- Joins a hollow plastic arm shell to the steel tube that runs through a robot's shoulder.
- Datum: the tube's axis. The tube is 31.75 mm square and level, and the flange stands square to it.
- The shell has four M4 inserts, 62 mm apart lengthwise and 40 mm in height. Their middle lies 2.7 mm behind the axis.
- A 4 mm cable runs along the top of the tube, 26 mm above the axis, and must pass.
- The flange sits in a torso opening 80 mm long and 82 mm high, centred on the inserts, and must not touch it.
- It carries only the shell: about 1 kg, centred some 100 mm ahead.
- Dry, indoors.
- Two per robot, 600 a year.

With about 10 N at 100 mm, the load is 1 N m, so fit and access decide the shape. I laser-cut the flange from 3.04 mm mild steel, weld it to the tube and have it zinc plated.

A closed square hole would block the cable, so the plate is a U that straddles the tube from below. The slot is 32.05 mm wide, 0.3 mm more than the tube, which centres the flange lengthwise. It does not set it square: a plate 3.04 mm thick can turn about 4° in that play, nearly 3 mm at its rear end, and nothing stops it tipping. A welding fixture must therefore hold it square to the tube. The slot's floor meets the tube's underside and sets the height. Above the tube the slot stays open for the cable.

The outline is 74 × 56 mm, which leaves 3 mm to the torso's opening at each end and 13 mm above and below. Under the tube 12 mm of steel joins the two legs. The legs are 18 and 24 mm wide, because the screw pattern lies 2.7 mm off the tube's axis. The four holes are 4.5 mm.

The model, in FreeCAD:

```python
"""Shoulder flange. x runs to the rear and y up; the tube's axis is at x = -12.7, y = 0."""

import FreeCAD as App
import Part
from FreeCAD import Vector

ARMHOLE_Y = -10
BAR_T = 12.7
UPPER_T = 3.04


def square(a, b, x=0, y=0):
    """Four places, a by b apart."""
    return [(x + i * a / 2, y + j * b / 2) for i in (-1, 1) for j in (-1, 1)]


SPINE = 31.75
CORE_Y = -BAR_T
SHOULDER_FLANGE, SHOULDER_FLANGE_PITCH = (74, 56), (62, 40)
CLEAR = {2: 2.4, 2.5: 2.9, 3: 3.4, 4: 4.5, 5: 5.5, 6: 6.6, 8: 9}


def rounded_plate(a, b, r, x, y):
    """Plate a by b with its low corner at x, y and its upright edges rounded."""
    box = Part.makeBox(a, b, UPPER_T, Vector(x, y, 0))
    return box.makeFillet(r, [e for e in box.Edges if e.BoundBox.ZLength > UPPER_T / 2])


def punch(shape, places, d):
    return shape.cut([Part.makeCylinder(d / 2, UPPER_T, Vector(x, y, 0)) for x, y in places])


# Straddles the tube from below; the leads pass over it
length, width = SHOULDER_FLANGE
part = rounded_plate(length, width, 6, ARMHOLE_Y - length / 2, -width / 2)
part = punch(part, square(*SHOULDER_FLANGE_PITCH, x=ARMHOLE_Y), CLEAR[4])
part = part.cut(rounded_plate(SPINE + 0.3, 2 * SPINE, 2, CORE_Y - (SPINE + 0.3) / 2, -SPINE / 2))

result = part
Part.show(result)
```
